Design the lid that covers, carries and cools a drone's twin motor controller. It sits on the arm in the rotors' wash, mouth down. Datum: centre of the mouth, x toward the motors, z up.

- Board 150 x 68 mm, hung by six M3 screws at (±70.5, ±29.5) and (-13, ±18.3). Parts and cable lugs reach 17 mm down from its back.
- A 3 mm thermal pad on the board's back must be squeezed by 0.5 mm.
- The controller passes 114 A at 52 V in hover.
- Six motor leads leave at the +x end through a rubber plug, 65 wide and 11 high.
- A tray with a foam gasket closes the mouth. Its M4 screws come from below at (-30, ±45.5) and (38, ±45.5).
- Dust, chemicals and hose water; 80,000 a year.

Heat has to go from the board's back into moving air, so the case is itself the heat sink. Die-cast A380 gives thin walls, fins and bosses in one shot, and this volume pays for the die.

The box is 160 x 78 x 23 mm with 2.5 mm walls. The height adds up from 17 mm of parts, 1 mm of air, 2.5 mm of squeezed pad and the roof. Twenty fins, 9 mm high at 6.5 mm pitch, roughly triple the roof's surface. Short ribs on the long sides add a little more. All walls have 2° of draft or more.

Six posts set the board's height, and so the pad's squeeze. Outside, each continues as a 3 mm boss to give the M3 thread length. Those threads run right through, so the screws' locking patches must also seal them. Four ears, 8 mm deep, take the M4 screws outside the gasket, and a notch in the end wall receives the plug.

The model, in FreeCAD:

```python
"""Controller case."""

import math
import FreeCAD as App
import Part
from FreeCAD import Vector

ESC_CASE = (160, 78, 23)
ESC_EARS = [(x, y) for x in (-30, 38) for y in (-45.5, 45.5)]
ESC_POSTS = [(x, way * y) for x, y in ((-70.5, 29.5), (-13, 18.3), (70.5, 29.5)) for way in (-1, 1)]  # at the corners, and beside the supply terminals
CASE_WALL = 2.5
EAR_H = 8
FIN_H = 9
PAD_T = 2.5
COMPUTER_CASE = (116, 72, 22)
COMPUTER_EARS = [(x, y) for x in (-65.5, 65.5) for y in (-18, 18)]
COMPUTER_POSTS = [(x, y) for x in (-48, 48) for y in (-26, 26)]


def tan(degrees):
    return math.tan(math.radians(degrees))


def oblong(x0, x1, y0, y1, z, radius=0):
    """A rectangular wire at that height, with rounded corners if a radius is given."""
    if not radius:
        return Part.makePolygon([Vector(x0, y0, z), Vector(x1, y0, z), Vector(x1, y1, z), Vector(x0, y1, z), Vector(x0, y0, z)])
    centres = [(x1 - radius, y1 - radius), (x0 + radius, y1 - radius), (x0 + radius, y0 + radius), (x1 - radius, y0 + radius)]
    arcs = [Part.makeCircle(radius, Vector(x, y, z), UP, 90 * k, 90 * k + 90) for k, (x, y) in enumerate(centres)]
    edges = []
    for arc, following in zip(arcs, arcs[1:] + arcs[:1]):
        edges += [arc, Part.makeLine(arc.valueAt(arc.LastParameter), following.valueAt(following.FirstParameter))]
    return Part.Wire(edges)


def prism(x0, x1, y0, y1, z, height, draft, radius=0):
    """An oblong block from height z upward, narrowing with the draft."""
    d = height * tan(draft)
    bottom = oblong(x0, x1, y0, y1, z, radius)
    top = oblong(x0 + d, x1 - d, y0 + d, y1 - d, z + height, radius - d if radius else 0)
    return Part.makeLoft([bottom, top], True, True)


def boss(d, start, end, draft):
    """A round solid from one point to another, d across at the start."""
    way = end - start
    return Part.makeCone(d / 2, d / 2 - way.Length * tan(draft), way.Length, start, way)


UP = Vector(0, 0, 1)


def board_level(size):
    """Height of a board's bare back over the mouth of its case; the parts hang toward the mouth."""
    return size[2] - CASE_WALL - PAD_T


def notch_room(notch):
    x0, x1, y0, y1, height = notch
    return prism(x0, x1, y0, y1, 0, height, 5)


def case_holes(size, ears, posts):
    return [Part.makeCylinder(4 / 2, EAR_H, Vector(x, y, 0), UP) for x, y in ears] + [
        Part.makeCylinder(3 / 2, PAD_T + CASE_WALL + 3, Vector(x, y, board_level(size)), UP) for x, y in posts]


def case_casting(size, ears, posts, notches, side_fins):
    """A finned lid with its mouth on z = 0; notches: the cables' ways out, each (x0, x1, y0, y1, height)."""
    (length, width, height), wall = size, CASE_WALL
    case = prism(-length / 2, length / 2, -width / 2, width / 2, 0, height, 2, 6)
    lugs = []
    for x, y in ears:
        dx, dy = (0, math.copysign(3, y)) if abs(y) > width / 2 else (math.copysign(3, x), 0)
        lugs.append(prism(x - dx - 5 - abs(dx), x - dx + 5 + abs(dx), y - dy - 5 - abs(dy), y - dy + 5 + abs(dy), 0, EAR_H, 2, 3))
    case = case.multiFuse(lugs)
    case = case.cut(prism(wall - length / 2, length / 2 - wall, wall - width / 2, width / 2 - wall, 0, height - wall, 2, 3.5))

    count = int((length - 34) / 6.5)
    fins = [6.5 * (k - count / 2) for k in range(count + 1)]
    added = [prism(x - 1.2, x + 1.2, 3 - width / 2, width / 2 - 3, height, FIN_H, 2.5) for x in fins]
    if side_fins:
        for x in fins:
            if all(abs(x - ear) > 9 for ear, _ in ears):
                for way in (1, -1):
                    y0, y1 = sorted((way * (width / 2 - 2.2), way * (width / 2 + side_fins)))
                    added.append(prism(x - 1.6, x + 1.6, y0, y1, 0, height - 1.5, 2))
    for x, y in posts:
        added.append(boss(7.5, Vector(x, y, height - 1), Vector(x, y, height + 3), 3))
        added.append(boss(7, Vector(x, y, height - wall), Vector(x, y, board_level(size)), 3))
    case = case.multiFuse(added).removeSplitter()
    for notch in notches:
        case = case.cut(notch_room(notch))
    return case


ESC_NOTCHES = [(ESC_CASE[0] / 2 - 6, ESC_CASE[0] / 2 + 3, -32.5, 32.5, 11)]
COMPUTER_NOTCHES = [(x - 13, x + 13, COMPUTER_CASE[1] / 2 - 6, COMPUTER_CASE[1] / 2 + 3, 7) for x in (-29, 0, 29)]
CASES = {"controller": (ESC_CASE, ESC_EARS, ESC_POSTS, ESC_NOTCHES, 2), "computer": (COMPUTER_CASE, COMPUTER_EARS, COMPUTER_POSTS, COMPUTER_NOTCHES, 0)}
kind = "controller"

case = case_casting(*CASES[kind])
for hole in case_holes(*CASES[kind][:3]):
    case = case.cut(hole)

result = case.removeSplitter()
Part.show(result)
```
